Each blade of a folding propeller turns about an upright axis. The pin on that axis has this job:
- Pass, from the top down, a plate 4 thick, a steel bush 15.7 long with a 6.1 bore, and a hub 7 thick. Both plates, the upper one and the hub, are aluminium 6061-T6 and have 6 mm holes.
- Draw the three together hard, so that the bush stands still and the blade turns on it.
- Carry the blade's outward pull of 2.3 kN at full speed, spread along the bush.
- Stay tight under vibration, yet come out with hand tools when a blade is changed.

Below the hub there is an opening 11 across, with 10 of depth before the motor's windings. Above the plate it is free. Four M4 screws, undone from above, let the whole propeller off the motor, and the hub's underside is then open to a spanner. Dew and dust. Yearly need: 2,400.

I take a shoulder pin with a socket head and an M5 thread for a lock nut, turned from tempered 42CrMo4 and nickel plated against dew.

The shank is 5.96, a close fit in the 6 mm holes. Shear is 1,150 N on 27.9 mm², or 41 MPa. If the bush gave no help, the pin would bend with about 7.7 N·m, or 370 MPa, which tempered steel still stands.

The stack is 26.7 thick and the shank 25.2 long. It lies in both plates but ends 1.5 short of the lower face, so the nut clamps the stack and not the shoulder. The thread reaches 7.5 below the hub, through the lock nut and clear of the windings. An M5 lock nut, 8 across flats, fits the 11 mm opening. Alone it does not hold the stack hard: its face may be only 6.9 across, which leaves 9 mm² round the hub's 6 mm hole. Drawn up with 4 N·m it presses with about 4 kN, or 440 MPa, and the hub yields at about 275 MPa. So a stainless steel M5 washer, 10 across and 1 thick, goes under the nut and spreads the force over 50 mm² of the hub, or 80 MPa. It fits the opening too, and the thread still comes 1.5 out of a thin lock nut 5 high.

The head is 10 across and 3.5 high, with a 4 mm hexagon socket.

The model, in FreeCAD:

```python
"""Blade pivot. Its plain shank lies in both hub plates, and its lock nut, on a steel washer, is drawn up hard on the eye's bush."""

import math

import FreeCAD as App
import Part
from FreeCAD import Vector

PIN_D, PIN_PLAY, PIN_HEAD_D, PIN_HEAD_H, PIN_KEY, KEY_DEPTH, PIN_THREAD = 6, 0.04, 10, 3.5, 4, 2.2, 5
HUB_T = 7
HUB_TOP_T = 4
ROOT_T = 13
BLADE_WASHER = 1
WAVE_GAP = 0.7
HUB_GAP = ROOT_T + 2 * BLADE_WASHER + WAVE_GAP


def half_section(points):
    """The outline of a turned piece, as (radius, z)."""
    corners = [Vector(r, 0, z) for r, z in points]
    return Part.Face(Part.makePolygon(corners + corners[:1]))


SHANK_R = (PIN_D - PIN_PLAY) / 2
PIN_HEAD = [(SHANK_R, 0), (PIN_HEAD_D / 2, 0), (PIN_HEAD_D / 2, PIN_HEAD_H - 1), (PIN_HEAD_D / 2 - 1, PIN_HEAD_H)]


def pin_profile(shank, thread):
    """A shoulder pin from its threaded tip to the top of its head; z = 0 is under the head."""
    t, tip = PIN_THREAD / 2, -shank - thread
    return [(t - 0.6, tip), (t, tip + 0.6), (t, -shank - 1.5), (t - 0.6, -shank - 1.5), (t - 0.6, -shank), (SHANK_R - 0.3, -shank), (SHANK_R, -shank + 0.3), *PIN_HEAD]


BLADE_PIVOT = (HUB_TOP_T + HUB_GAP + HUB_T - 1.5, 9)  # shank and thread
profile = pin_profile(*BLADE_PIVOT)

pin = half_section([(0, profile[0][1]), *profile, (0, PIN_HEAD_H)]).revolve(Vector(0, 0, 0), Vector(0, 0, 1), 360)

key_r = PIN_KEY / 2 / math.cos(math.pi / 6)  # to a corner
hexagon = [Vector(key_r * math.cos(i * math.pi / 3), key_r * math.sin(i * math.pi / 3), PIN_HEAD_H) for i in range(6)]
key = Part.Face(Part.makePolygon(hexagon + hexagon[:1])).extrude(Vector(0, 0, -KEY_DEPTH))

result = pin.cut(key)
Part.show(result)
```
